The lens closes a gap in a robot's front skin and spreads the light of the headlight board behind it, so that guests see a band and no dots.

Datum: floor, centreline, wheel axle; the front is −y.
- The skin's outline is 396 × 466 with 50 corners at z 173 and narrows 0.6 degrees a side toward the floor. The lens must lie flush in it.
- The skin below is 3 thick and ends at z 150. Toward the rear it rises again at y −160.
- A ring covers the top from z 174.2.
- A nose bounds the inner end: its flank slants from x 71 at z 150 to x 85 at z 171, then rounds with radius 8 into the ring's underside.
- The light board is 80 × 18, centred at x 128, z 161, with its face at y −216.6.

Knocks from luggage are likely. Yearly need: 2,000.

Luggage knocks rule out brittle acrylic, so the lens is moulded in polycarbonate, in an opal grade that scatters the light. The board's face lies about 14 mm behind the inner surface, and still over 9 mm where the corner curves in, which gives each LED's light room to spread.

The visible wall is 2.5 mm thick and follows the skin's outline and draft, so it lies flush from the nose round the corner to y −160.5, with a 0.5 mm seam there. Its inner end slants with the nose.

It needs a joint that doesn't show. At z 150 a shelf 2.5 mm thick steps inward over the skin's edge. From it a lap 2 mm thick hangs 10 mm down behind the skin. The lap is glued to the skin's inner face, and the shelf sets the height.

The part in CadQuery (millimetres):

```python
"""Right light lens."""

import math
import cadquery as cq

WIDTH, LENGTH, CORNER = 396, 466, 50
HALF_L = LENGTH / 2
WALL, SEAM, DRAFT = 3, 0.5, 0.6
COLLAR_Z = 173
SLIT_Z = 208
WING_Y = HALF_L - CORNER  # where the round corners begin
NOSE_TOP, NOSE_TIP, NOSE_Z, NOSE_SEAM = 87, 28, 87, 1.2  # half widths of the V, height of its tip
LENS_Z, LENS_END_Y, LENS_LAP = 150, -160, 10
TRIM_T = 2.5


def lean(height, angle=DRAFT):
    return height * math.tan(math.radians(angle))


def plan(inset=0):
    """The body's rounded rectangle, drawn in by inset."""
    return (
        cq.Sketch()
        .rect(WIDTH - 2 * inset, LENGTH - 2 * inset)
        .vertices()
        .fillet(CORNER - inset)
    )


def skirt_body(inset, z0, z1):
    """The base below the collar, which narrows toward the floor by the draft."""
    bottom = plan(inset + lean(COLLAR_Z - z0))
    top = plan(inset + lean(COLLAR_Z - z1))
    return (
        cq.Workplane("XY", origin=(0, 0, z0))
        .placeSketch(bottom, top.moved(cq.Location(cq.Vector(0, 0, z1 - z0))))
        .loft()
    )


def nose_gap():
    """The V of the collar's nose with its seam, seen from the front."""
    tip, top = NOSE_TIP + NOSE_SEAM / 2, NOSE_TOP + NOSE_SEAM
    return (
        cq.Workplane("XZ", origin=(0, -WING_Y, 0))
        .polyline([
            (-tip, NOSE_Z - NOSE_SEAM),
            (tip, NOSE_Z - NOSE_SEAM),
            (top, COLLAR_Z),
            (top, SLIT_Z),
            (-top, SLIT_Z),
            (-top, COLLAR_Z),
        ])
        .close()
        .extrude(CORNER)
    )


def make_right_light_lens():
    front_right = (
        cq.Workplane("XY")
        .box(WIDTH, LENGTH + LENS_END_Y - SEAM, SLIT_Z, centered=False)
        .translate((0, -LENGTH, 0))
    )
    return (
        skirt_body(0, LENS_Z, COLLAR_Z)
        .union(skirt_body(WALL, LENS_Z - LENS_LAP, LENS_Z))  # lap, glued behind the skirt
        .cut(skirt_body(TRIM_T, LENS_Z + TRIM_T, COLLAR_Z))
        .cut(skirt_body(WALL + 2, LENS_Z - LENS_LAP, COLLAR_Z))
        .intersect(front_right)
        .cut(nose_gap())
    )


result = make_right_light_lens()
```
